In a robot's shoulder, a crossed roller bearing with a split outer ring must be pressed shut, and the joint's grease kept in. One piece is to do both. Datum: the bearing's outer face, z positive outward.
- Bearing: outer ring 65 mm outside and 52.5 inside; the inner ring turns.
- Housing: thread M67 x 0.75 from z = 1.5 to its end at z = 5.8; between bearing and thread the bore is at least 65.
- Output flange: 50 mm across, turning, passes through the middle.
- Shaft seal 50 x 58 x 4, to be seated here.
- Load: 420 N along the axis together with 168 N m of tilt, reversing.
- It must be tightened from outside, with the flange not yet fitted.
- A link turns beyond the housing's end, so nothing may stand out as far as 17 mm from the datum.

A ring screwed into the housing's thread presses evenly all round. I turn it from C45 and blacken it. It is 5.8 mm high and ends flush with the housing.

The thread is 4 mm long. Ahead of it a plain nose, 64.8 across and 1.8 long, reaches past the end of the housing's thread and presses on the outer ring alone. The bore there is 54, clear of the inner ring.

The seal sits in a 58 mm bore, 4.3 deep, open to the outside, so it lies 0.3 below the face. The 1.5 mm lip behind it is both the seal's stop and part of the pressing face.

Six holes for a pin spanner, 2 mm wide and 3 deep, lie on a 62 mm circle. That leaves 1 mm of metal toward the seal. Threadlocker secures the thread and seals it.

The part in build123d (millimetres):

```python
"""Shoulder bearing retainer. Here the bearing's outer face lies on z = -37.3, and outward is toward -z."""

import math
from dataclasses import dataclass
from build123d import *

NIP = 0.1
EDGE = 0.5
PITCH = {2.5: 0.45, 3: 0.5, 4: 0.7, 5: 0.8, 6: 1, 8: 1.25}
UP = (0, 0, 1)
ON_TOP = (Align.CENTER, Align.CENTER, Align.MIN)


def ring(pcd, count, start=0, at=(0, 0)):
    """Places on a bolt circle; count may be a list of angles."""
    angles = [start + 360 * k / count for k in range(count)] if isinstance(count, int) else count
    return [(at[0] + pcd / 2 * math.cos(math.radians(a)), at[1] + pcd / 2 * math.sin(math.radians(a))) for a in angles]


def level(spots, z):
    return [(x, y, z) for x, y in spots]


@dataclass
class Holes:
    """Like holes. kind: "drill", "flat" (a counterbore), "ream", "tap" or "sink" (for a countersunk head)."""
    name: str
    spots: list
    along: tuple
    d: float
    depth: float
    kind: str = "drill"
    through: bool = False
    fine: float = 0
    mouth: float = 0  # its chamfer

    @property
    def pitch(self):
        return self.fine or PITCH[self.d]

    @property
    def core(self):
        return round(self.d - self.pitch, 2)

    @property
    def core_depth(self):
        return self.depth + (0 if self.through else 2 * self.pitch)


@dataclass(frozen=True)
class Bearing:
    bore: float
    od: float
    width: float
    inner: float  # outside of the inner ring, or the rollers' circle


B6901 = Bearing(12, 24, 6, 15.8)


@dataclass(frozen=True)
class Connector:
    """A socket on the side of a motor."""
    high: float
    wide: float
    angle: float
    stub: float


BELL_SPIGOT = 7
BELL_COLLAR = 8
RESOLVER_LONG = 7
LID_T = 0.8
POWER_SOCKET, RESOLVER_SOCKET = Connector(5, 13, -13, 2.6), Connector(4.5, 8, 20, 3)  # one row of four pins at 3 mm, on the housing; two rows of four at 1.5, on the bell
SOCKET_STUB = 4


@dataclass(frozen=True)
class Motor:
    od: float
    stator: float
    stator_bore: float
    stack: float
    end_turns: float
    rotor_bore: float
    bearing: Bearing
    front_bearing: Bearing
    pilot: float
    flange: float
    flats: float
    pcd: float
    angles: tuple

    @property
    def front(self):  # inner face of the front bearing
        return self.bearing.width - 1

    @property
    def stack_z(self):
        return self.front + 1 + self.end_turns

    @property
    def bell_z(self):
        return self.stack_z + self.stack + self.end_turns + 1

    @property
    def joint_z(self):  # where housing and bell meet
        return self.bell_z + BELL_SPIGOT + self.bearing.width - 5

    @property
    def length(self):
        return self.joint_z + BELL_COLLAR

    @property
    def resolver_z(self):
        return self.length - LID_T - RESOLVER_LONG

    @property
    def sockets(self):  # with their heights: at the rear end turns, and at the resolver
        return {POWER_SOCKET: self.bell_z - SOCKET_STUB / 2 - 0.2, RESOLVER_SOCKET: self.length - BELL_COLLAR / 2}


EVERY_30 = tuple(range(15, 360, 30))
MOTOR_200 = Motor(55, 50, 28, 32, 4.5, 15, B6901, B6901, 50, 69.8, 0, 62, EVERY_30)
CLAMP_SUNK = 2
RETAINER_T, RETAINER_NOSE, RETAINER_PITCH, PIN_HOLES = 5.8, 1.8, 0.75, (2, 3, 6)  # a threaded ring; diameter, depth and number of the holes for its spanner
SHIM, CLAMP_NIP = 0.15, 0.03  # friction shims carry the torque across the clamp ring; the hub is faced to suit its bearing


@dataclass(frozen=True)
class Gear:
    size: int
    od: float  # circular spline: outside, width, bolt circle, angles of its screws
    wide: float
    pcd: float
    screws: tuple
    teeth_d: float
    cup_z: float  # flexspline: output face, boss, bore, bolt circle, screws
    boss: float
    boss_bore: float
    cup_pcd: float
    cup_screws: int
    hub: float  # wave generator: hub, which looks into the cup, its end, bore
    hub_z: float
    shaft: float
    adapter_t: float
    o_ring: tuple
    input_seal: tuple  # bore, outside, width
    bearing: Bearing
    clamp_t: float
    body: float  # housing: outside, neck (diameter, from), flange (diameter, lower and upper face), its screws
    neck: tuple
    flange: tuple
    mount: tuple
    output: float  # output flange: diameter, thickness, pilot, bolt circle, screws, thread depth
    output_t: float
    output_pilot: float
    output_pcd: float
    output_screws: int
    output_thread: float
    seal: tuple
    motor: Motor

    @property
    def clamp_z(self):  # upper face of the crossed roller bearing
        return self.cup_z - self.clamp_t

    @property
    def bearing_z(self):  # and its lower face
        return self.clamp_z - self.bearing.width

    @property
    def output_z(self):
        return self.bearing_z - self.output_t

    @property
    def retainer_z(self):
        return self.bearing_z - RETAINER_T

    @property
    def retainer(self):  # its thread
        return self.bearing.od + 2

    @property
    def stub_z(self):  # end of the output flange's hub
        return self.clamp_z - CLAMP_SUNK - SHIM - CLAMP_NIP

    @property
    def generator_z(self):  # upper face of the wave generator
        return self.wide - 0.3

    @property
    def motor_z(self):
        return self.wide + self.adapter_t

    @property
    def boss_z(self):  # inner face of the cup's boss
        return self.cup_z + round(0.084 * self.teeth_d, 1)

    @property
    def dowel(self):
        return ring(self.output_pcd, 1, 180 / self.output_screws)


SHOULDER = Gear(size=20, od=70, wide=7.5, pcd=62, screws=EVERY_30, teeth_d=50.8, cup_z=-21.3, boss=32, boss_bore=16, cup_pcd=24, cup_screws=8,
                hub=20.9, hub_z=-4.7, shaft=9, adapter_t=8.5, o_ring=(53, 1.5), input_seal=(12, 19, 3), bearing=Bearing(40, 65, 10, 52), clamp_t=6,
                body=71, neck=(), flange=(86, -4.3, 14.2), mount=(79, 8, 4),
                output=50, output_t=17, output_pilot=20, output_pcd=38, output_screws=8, output_thread=10, seal=(50, 58, 4), motor=MOTOR_200)


def turned(*corners):
    """A body of revolution from the corners of its half section: diameter, height, and a chamfer where there is one."""
    with BuildPart() as body:
        with BuildSketch(Plane.XZ) as half:
            Polygon(*[(d / 2, z) for d, z, *_ in corners], align=None)
            for d, z, *size in corners:
                if size:
                    chamfer(half.vertices().sort_by_distance((d / 2, z, 0))[0], size[0])
        revolve(axis=Axis.Z)
    return body.part


def drill(*sets):
    """Cuts sets of holes into the part that is being built."""
    for h in sets:
        with Locations(*[Plane(at, z_dir=h.along).location for at in h.spots]):
            Cylinder(h.d / 2, h.depth, align=ON_TOP, mode=Mode.SUBTRACT)
            if h.kind == "tap" and not h.through:
                Cylinder(h.core / 2, h.core_depth, align=ON_TOP, mode=Mode.SUBTRACT)
            if h.kind == "sink":
                Cone(h.d, h.d / 2, h.d / 2, align=ON_TOP, mode=Mode.SUBTRACT)
            if h.mouth:
                Cone(h.d / 2 + h.mouth, h.d / 2, h.mouth, align=ON_TOP, mode=Mode.SUBTRACT)


def retainer_thread(g, spare=0):
    """Diameter, pitch, from, to."""
    return g.retainer, RETAINER_PITCH, g.retainer_z, g.bearing_z - RETAINER_NOSE + spare


def bearing_retainer_holes(g):
    d, deep, count = PIN_HOLES
    return [Holes("pin spanner", level(ring((g.seal[1] + g.retainer - 1) / 2, count), g.retainer_z), UP, d, deep)]


g = SHOULDER

(_, seal, wide), (d, _, low, high), nose, bore = g.seal, retainer_thread(g), g.bearing.od - 2 * NIP, g.bearing.inner + 2
with BuildPart() as retainer:
    add(turned((seal, low, 0.3), (d, low, EDGE), (d, high, EDGE), (nose, high), (nose, g.bearing_z, 0.3), (bore, g.bearing_z), (bore, low + wide + 0.3), (seal, low + wide + 0.3)))
    drill(*bearing_retainer_holes(g))

result = retainer.part
```
